Once a breaker's closing spring is charged, a fixed ramp must push the drive pawl out of its ratchet, so that a coasting motor can't press the cam onto its latch; 1,500 a year, each for 10,000 operations. The housing's back wall stands 80 mm behind the charging shaft's axis, and the 8 mm thick pawl, which runs 0.2 mm from a flywheel's face, has a tail with a round tip of 4 mm radius whose centre climbs past the wall on a circle of 50.6 mm radius. The ramp should touch it at about 175° of the shaft's turn, while the spring still loads the ratchet with 2,310 N × 2.3 mm = 5 N·m, free it soon after dead centre at 180°, and hold the tip's centre 46 mm from the axis, level with it, at 188°, where the cam meets the latch.

The ramp has to move the tail inward by 50.6 − 46 = 4.6 mm within about 13° of turn, and it starts while the ratchet is still pushing. A steep start could wedge the loaded pawl. The ramp therefore meets the tail's path at about 10° and steepens to 30° at full charge, with a hollow of 24 mm radius between.

Such a curve costs nothing extra when cut by laser from plate. I use S355, as the tail rubs on the edge at every charging; the ramp is kept free of paint and greased.

At 6 mm thick the lifter lies within the pawl's 8 mm and stays 2.2 mm clear of the flywheel. Its back edge, 43 mm long, is welded to the wall.

Place matters more than strength: I estimate that an error of 0.3 mm shifts the release by 1°, which a first sample must confirm.

The part in CadQuery (millimetres):

```python
"""Pawl lifter. From the charging shaft's axis. Its ramp takes the pawl out of the ratchet 5 degrees after dead centre, so that neither motor nor hand can press the cam onto the closing latch. It starts gently, so that the pawl doesn't wedge while the ratchet still pushes it."""

import math
import cadquery as cq


def polar(centre, radius, angle):
    return centre[0] + radius * math.cos(math.radians(angle)), centre[1] + radius * math.sin(math.radians(angle))


SHEET = 4
BACK_Y = 150
CHARGE = (66, 360)
PAWL_R = 36
PAWL_LIFT = 11
PAWL_TAIL = 32
PAWL_TAIL_R = 4
PAWL_TAIL_ANGLE = 84
LIFTER_T, LIFTER_ENTRY, LIFTER_SLOPE, LIFTER_RAMP, LIFTER_R = 6, -8, 30, 26, 24  # its ramp's slope at the toe and at full charge, a hollow arc between
LIFTED_TAIL = polar((PAWL_R, 0), PAWL_TAIL, PAWL_TAIL_ANGLE + PAWL_LIFT)

touch, wall = polar((math.hypot(*LIFTED_TAIL), 0), PAWL_TAIL_R, LIFTER_SLOPE), BACK_Y - SHEET - CHARGE[0]
hollow, crest = (polar(touch, run, 90 + LIFTER_SLOPE) for run in (-LIFTER_R * math.tan(math.radians(LIFTER_SLOPE - LIFTER_ENTRY) / 2), 2))
toe, heel = polar(hollow, -LIFTER_RAMP, 90 + LIFTER_ENTRY), polar(crest, 10, 90 - LIFTER_SLOPE)

lifter = (
    cq.Workplane("XY")
    .polyline([(wall, toe[1]), (wall, heel[1]), heel, crest, hollow, toe])
    .close()
    .extrude(LIFTER_T)
)
for corner, radius in ((heel, 3), (crest, 3), (hollow, LIFTER_R), (toe, 3)):
    lifter = lifter.edges(cq.selectors.NearestToPointSelector((*corner, LIFTER_T / 2))).fillet(radius)

result = lifter
```
